We need the piece that keeps the two cheeks of a busbar cutter's frame apart and guides the blade's edge, one each side, 1,200 a year. Measure from the machine's centre line and the bench.

The cheeks are 19.2 mm thick, reach 130 mm out and stand from 10 to 210 mm high, with their outer corners cut off by 10 mm at 45°. With your piece between them the stack must be 47.6 mm, to match the head. The blade is 9 mm thick, 154.4 mm wide and 85 mm tall. It is lowered in from above, its top rests at 200 mm, and it slides down 48 mm, greased. Give it about 0.3 mm at each edge.

All fixings are 102.5 mm out: 14 mm bolts at 29, 78 and 129 mm, a 16 mm bolt at 180 mm, and 12 mm dowels at 53 and 154 mm that fix the position. If only one slope of the blade bites, it pushes sideways with up to 32 kN.

The stack settles the thickness: 47.6 less two cheeks of 19.2 mm leaves 9.2 mm, which gives the 9 mm blade 0.1 mm on each face. That play depends on this piece, so it is ground to thickness.

The profile is flat, so it is laser-cut from C45 plate and follows the cheeks' outer edge. The guiding edge is ground too, 77.5 mm from the centre line, 0.3 mm clear of the blade. A side push of 32 kN over the blade's 85 × 9 mm edge is 42 MPa, which plain C45 carries without hardening.

The top 6 mm of that edge slopes back by 2 mm, so the blade finds its way in when it is lowered. The slope starts 4 mm above the resting blade and takes no guiding length.

Bolt holes are drilled with clearance, 14.5 and 16.3 mm. Only the two 12 mm dowel holes are reamed, since they set the guiding edge.

The part in FreeCAD (millimetres):

```python
"""Spacer."""

import FreeCAD as App
import Part
from FreeCAD import Vector

FRAME_W, FRAME_BOTTOM, FRAME_TOP, FRAME_CORNER = 260, 10, 210, 10
SPACER_T = 9.2
WINDOW_W = 155
BOLT_X, FOOT_BOLT_Z, TABLE_BOLT_Z, CHEEK_BOLT_Z, PLATE_BOLT_Z = 102.5, 29, 78, 129, 180
M14_HOLE = 14.5
M16_HOLE = 16.3
DOWEL_D = 12
DOWEL_HEIGHTS = (53, 154)
M14_HEIGHTS = (FOOT_BOLT_Z, TABLE_BOLT_Z, CHEEK_BOLT_Z)
FRAME_SIDE = [(FRAME_W / 2 - FRAME_CORNER, FRAME_BOTTOM), (FRAME_W / 2, FRAME_BOTTOM + FRAME_CORNER),
              (FRAME_W / 2, FRAME_TOP - FRAME_CORNER), (FRAME_W / 2 - FRAME_CORNER, FRAME_TOP)]


def spacer_outline(edge):
    """The guiding edge has a lead-in for the blade at its top."""
    corners = [(edge, FRAME_BOTTOM), *FRAME_SIDE, (edge + 2, FRAME_TOP), (edge, FRAME_TOP - 6)]
    points = [Vector(x, y, 0) for x, y in corners]
    return Part.Face(Part.makePolygon(points + points[:1]))


part = spacer_outline(WINDOW_W / 2).extrude(Vector(0, 0, SPACER_T))
for heights, d in ((M14_HEIGHTS, M14_HOLE), ([PLATE_BOLT_Z], M16_HOLE), (DOWEL_HEIGHTS, DOWEL_D)):
    for z in heights:
        part = part.cut(Part.makeCylinder(d / 2, SPACER_T + 2, Vector(BOLT_X, z, -1)))

result = part
Part.show(result)
```
